- Closes a 16 L disinfectant tank on a moving robot; opened with one finger.
- Datum: middle of the hinge axis, lid shut; y away from the mast.
- Hinge: fixed lugs with inner faces 60.6 apart, each 8 thick, with 3.3 holes for Ø3 x 16 pins.
- Opening: round-ended rim, 98 x 58 outside, centred at y = 34, top at z = −4. A 3 mm foam seal goes between.
- Two fixed Ø5 x 2 magnets at (±46, 57), faces at z = −2, where the lid also stops.
- Mast: Ø72 tube, axis at y = −61. The lid must stay open by itself.
- The cover beneath rounds off beyond y = 65.
- The tank gives off up to 10 ml/s and must draw air with the lid shut.
- 300 a year, in splashes and fog.

The lid has to cover the rim, stop on the magnets and leave a place for a finger. It is a 4 mm plate, 104 mm wide, that ends 66 mm from the hinge. From there a tab 30 mm wide stands out another 10 mm, over the cover's rounded edge, where a finger gets under it.

Sintered nylon, painted, lets the hinge barrel grow out of the plate without a tool. The barrel is Ø7 and 60 mm long, with 0.3 mm free at each lug. Blind 3.1 mm holes, 9 mm deep, take the pins' inner ends.

Opened, the tab's tip comes to rest on the mast at about 108°. That is past upright, so the lid stays there by its own weight.

Two 5.2 mm pockets underneath hold the lid's magnets. A 1.5 mm hole over the opening lets in air: 10 ml/s through it is under 6 m/s.

The model, in CadQuery:

```python
"""Fill lid. Its origin is the middle of the hinge."""

import cadquery as cq

FILL_Y = 95
PIN_D = 3
LID = (104, 66)
LID_T = 4
LID_TAB = (30, 10)
LID_VENT = 1.5
LID_MAGNETS, LID_MAGNET = [(-46, 118), (46, 118)], (5, 2)  # two pairs; the lid opens with 5 N at its tab
HINGE_Y, KNUCKLE_L, KNUCKLE_R, HINGE_LUG, PIN_L = 61, 60, 3.5, 8, 16

lid = (
    cq.Workplane("XY", origin=(0, 5, 0))
    .box(LID[0], LID[1] - 5, LID_T, centered=(True, False, True))
    .edges("|Z")
    .fillet(6)
)
lid = lid.union(cq.Workplane("XY").box(KNUCKLE_L, 6, LID_T, centered=(True, False, True)))

# the finger tab stands out over the cover's rounded edge
tab = (
    cq.Workplane("XY", origin=(0, LID[1], 0))
    .box(LID_TAB[0], 2 * LID_TAB[1], LID_T)
    .edges("|Z")
    .fillet(5)
)
knuckle = cq.Workplane("YZ").circle(KNUCKLE_R).extrude(KNUCKLE_L / 2, both=True)
lid = lid.union(tab).union(knuckle)

for s in (-1, 1):
    lid = lid.cut(
        cq.Workplane("YZ", origin=(s * KNUCKLE_L / 2, 0, 0))
        .circle(PIN_D / 2 + 0.05)
        .extrude(-s * (PIN_L - HINGE_LUG + 1))
    )

magnets = (
    cq.Workplane("XY", origin=(0, 0, -LID_T / 2))
    .pushPoints([(x, y - HINGE_Y) for x, y in LID_MAGNETS])
    .circle(LID_MAGNET[0] / 2 + 0.1)
    .extrude(LID_MAGNET[1])
)
vent = (
    cq.Workplane("XY", origin=(0, FILL_Y - HINGE_Y, 0))
    .circle(LID_VENT / 2)
    .extrude(LID_T, both=True)
)

result = lid.cut(magnets).cut(vent)
```
